- Closes one side of a small quadcopter's body where two arms enter.
- Datum: body centre; x outward, z up; mm.
- Trim ring: outer face x 19, outline of arcs of radius 33.6 with crowns at z ±12.2, ends at y ±19.9 and corners 1.5. Its opening is 1.1 smaller all round and 1 deep. It is ABS too, and is cemented to the cap.
- Arm roots at y ±8.25: 4.8 wide, z -2.3 to 1.95, pushed in from outside. Each has a flared collar about 7.8 x 6.8 that seats at x 21.2.
- Before each root, a plug of 4.25 x 3.2 and a smaller one must pass through, and their four thin leads stay beneath the root while it slides in.
- Stops on the inner frame at x 18.45, y ±10.85 to ±11.95, z -4 to 0. Nothing else holds the cap inward.
- The roots are fixed to the frame. In a crash 9 N may act upward at a rotor 20.8 beyond the collar and 33.75 to its side.
- Quantity: 200,000 a year.

With stops behind and arm collars in front, the cap can be trapped and needs no screws. Its two sockets therefore run right through, from the collar seats at x 21.2 to the stops at x 18.5.

Each socket is 5.0 x 4.45 mm. That gives the root 0.1 mm a side and lets the plugs through first. A notch 2.8 mm wide and 1.4 mm deep under the opening holds the leads while the root follows. Lead-in chamfers guide the root. Walls of about 1.1 mm surround the socket, which steadies the arm if it tips in a crash. Only the lower corners, on both sides of the notch, are solid, about 2.2 x 2.5 mm, and may leave sink marks on the face: take 1.1 mm of width and 1.4 mm of height off each from outside before the mould is cut.

The face is a shallow dome with a wall of about 1 mm, and raised seats carry on the flare of the arms. A 1 mm spigot centres the cap in the ring.

It is an ABS injection moulding, pulled along x, with core pins from both halves meeting in the sockets.

The part in build123d (millimetres):

```python
"""End cap."""

from math import radians, tan
from build123d import *

WALL = 1.0
PLATE = 1.1
DRAFT = 1.0
PLAY = 0.1
LEAD_IN = 0.3
BAND = 15
NOSE = 24.7
CROWN, CROWN_R = 17, 38.4  # half height and radius of back and belly
RING_W, RING_DROP, RING_CORNER = 4, 4.8, 1.5
RING_SEAT = 5.9
CAP_X, CAP_DOME, CAP_DOME_R = BAND + RING_W, 21, 250
COLLAR_X = 21.2
FLARE = 1.1
ARM_Y = 8.25
ARM_W = 5.5
ARM_H = 4.6
TENON_W = 4.8
TENON_TOP = 1.95
TENON_FOOT = -ARM_H / 2
SOCKET_X, NOTCH_W, NOTCH_H = 18.5, 2.8, 1.4  # the cap's socket ends on the inner frame's stops; the leads pass in a notch under the root


def slope(angle):
    return tan(radians(angle))


def block(xs, ys, zs, mode=Mode.ADD):
    """A box between two values of each coordinate."""
    with Locations([tuple(sum(v) / 2 for v in (xs, ys, zs))]):
        Box(*(abs(b - a) for a, b in (xs, ys, zs)), mode=mode)


def barrel(inset, corner, x=0, lean=0):
    """The body's side outline, inset from its skin: two arcs between a flat nose and tail."""
    end, back = NOSE - inset, CROWN * slope(lean)
    with BuildSketch(Plane.YZ.offset(x)) as outline:
        Polygon((end, 0), (end - back, CROWN + 1), (back - end, CROWN + 1), (-end, 0), (back - end, -CROWN - 1), (end - back, -CROWN - 1), align=None)
        for side in (1, -1):
            with Locations((0, side * (CROWN - CROWN_R))):
                Circle(CROWN_R - inset, mode=Mode.INTERSECT)
        fillet([v for v in outline.vertices() if abs(v.Y) > 1], corner)
    return outline.sketch


with BuildPart() as cap:
    extrude(barrel(RING_DROP, RING_CORNER, CAP_X), 3, dir=(1, 0, 0), taper=3)
    with Locations((CAP_DOME - CAP_DOME_R, 0, 0)):
        Sphere(CAP_DOME_R, rotation=(0, 0, 180), mode=Mode.INTERSECT)
    fillet(cap.faces().filter_by(GeomType.SPHERE).edges(), 0.6)
    # Seats that carry on the flare of the arms
    with BuildSketch(Plane.YZ.offset(COLLAR_X), mode=Mode.PRIVATE) as seats:
        with GridLocations(2 * ARM_Y, 0, 2, 1):
            RectangleRounded(ARM_W + 2 * FLARE + PLAY, ARM_H + 2 * FLARE, FLARE + 0.2)
    with BuildPart():
        for seat in seats.sketch.faces():
            add(Solid.extrude_taper(seat, (-0.8, 0, 0), -45))
    # Spigot in the trim ring, and the hollow behind the dome
    extrude(barrel(RING_SEAT + PLAY, 1, CAP_X), WALL, dir=(-1, 0, 0), taper=5)
    with BuildPart(mode=Mode.SUBTRACT):
        extrude(barrel(RING_SEAT + 2 * PLAY + WALL, 0.6, CAP_X - 1.2), 3, dir=(1, 0, 0), taper=3)
        with Locations((CAP_DOME - CAP_DOME_R, 0, 0)):
            Sphere(CAP_DOME_R - WALL, rotation=(0, 0, 180), mode=Mode.INTERSECT)
    # Sockets for the arms' tenons; the plugs go through first, and their leads lie in the notch while the root follows
    sockets, w, h = [(s * ARM_Y, (TENON_TOP + TENON_FOOT) / 2) for s in (-1, 1)], TENON_W + 2 * PLAY, TENON_TOP - TENON_FOOT + 2 * PLAY
    with BuildSketch(Plane.YZ.offset(CAP_X + WALL)):
        with Locations([(y, z - NOTCH_H / 2) for y, z in sockets]):
            RectangleRounded(w + 2 * PLATE + PLAY, h + NOTCH_H + 2 * PLATE + PLAY, 1)
    extrude(amount=SOCKET_X - CAP_X - WALL, taper=DRAFT)
    with BuildSketch(Plane.YZ.offset(COLLAR_X)):
        with Locations(sockets):
            Rectangle(w, h)
    extrude(amount=SOCKET_X - COLLAR_X, mode=Mode.SUBTRACT)
    chamfer([e for f in cap.faces().filter_by(Axis.X).group_by(Axis.X)[-1] for wire in f.inner_wires() for e in wire.edges()], LEAD_IN)
    for y, z in sockets:
        block((SOCKET_X, COLLAR_X), (y - NOTCH_W / 2, y + NOTCH_W / 2), (z, z - h / 2 - NOTCH_H), Mode.SUBTRACT)

result = cap.part
```
